Eight M4 bolts join a drone's landing gear, outside, to a metal frame inside, through a nylon floor 2.5 mm thick. Each needs a spacer that keeps the clamping force off the nylon and sets the frame's height. Measured from the floor's outer face, the frame's underside is 9 mm up, and the gear's flat face may lie up to 2 mm below. The floor's inner face is uneven and cannot be used. A bolt clamps with about 3 kN, and a hard landing on one skid adds up to 2.6 kN of compression. The joint must keep out rain. 1200 are needed a year.

Because only the outer face is true, the bush hangs from it: a flange 13 mm across and 1 mm thick is bonded against the outside. From there the body rises to the frame. With a 0.1 mm glue line the length comes to 10.1 mm, and metal touches metal from gear to frame.

The body is 9 mm across with a 4.5 mm bore for the bolt. Its smallest bearing face, inside the 0.4 mm chamfer at the top, is 37 mm². Clamping and landing together give at most 5.6 kN / 37 mm² = 151 MPa, and 6061-T6 yields at about 275 MPa. In nylon the same joint would creep and lose its preload.

I turn it from bar and face the flange in a second chucking, since the length between the two faces is what matters. Anodising protects it, and the glue between flange and floor and round the body seals the hole in the floor. Water can still climb the 0.25 mm gap round the bolt. Locking compound closes the bolt's thread in the frame, and a bead of sealant on the chamfer, laid before the frame goes on, closes the joint at the top.

CAD program (CadQuery, mm):

```python
"""Floor bush. z = 0 is the flange's face on the gear, 1.1 below the floor's outer face; z points up to the frame.
FLOOR_Z (the floor's outer face) and FRAME_Z (the frame's underside) are heights above the ground."""

import cadquery as cq

FLOOR_Z = 348
BOND = 0.1  # glue line
CLEAR = {3: 3.4, 4: 4.5, 5: 5.5}
BUSH_D, BUSH_FLANGE_D, BUSH_FLANGE_T = 9, 13, 1
BUSH_Z = FLOOR_Z - BOND - BUSH_FLANGE_T
FRAME_Z = 357

top = FRAME_Z - BUSH_Z

result = (
    cq.Workplane("XY")
    .circle(BUSH_FLANGE_D / 2)
    .extrude(BUSH_FLANGE_T)
    .union(cq.Workplane("XY").circle(BUSH_D / 2).extrude(top))
    .faces(">Z")
    .edges()
    .chamfer(0.4)
    .cut(cq.Workplane("XY").circle(CLEAR[4] / 2).extrude(top))
)
```
